On a bandsaw's drive shaft, two ball bearings and the band wheel are clamped end to end by one bolt. Sleeves keep them apart.

- One sleeve sits between the two bearings, the other between the first bearing and the wheel's hub. Both gaps are 24 mm.
- The shaft is 20.01 mm at the bearings and 19.97 mm beyond.
- The bearings' inner rings are 27 mm across at the face; just outside them lie the seals, which must not be touched.
- The M8 end bolt can squeeze the stack with up to 17 kN.
- The sleeves turn with the shaft at 359 rpm.
- Quantity: 2,400 a year.

Both gaps are equal, so one plain ring serves both. It is turned from tube in free-cutting steel, parted off at 24 mm and faced on the second end, because ends out of square would bend the shaft when the bolt is tightened. Zinc plating keeps off rust.

The outside is 26 mm: it covers most of the inner ring's face and stays 0.5 mm a side inside the seal. The bore is 20.3 mm, so the sleeve slides over the 20.01 mm seat without pressing and lines up well enough by itself.

That leaves a ring of 207 mm². At 17 kN it carries 82 MPa, far below the steel's yield, so the stack stays tight.

The model, in CadQuery:

```python
"""Sleeve."""

import cadquery as cq

SLEEVE_L, SLEEVE_D, SLEEVE_BORE = 24, 26, 20.3

result = (
    cq.Workplane("XY")
    .circle(SLEEVE_D / 2)
    .circle(SLEEVE_BORE / 2)
    .extrude(SLEEVE_L)
)
```
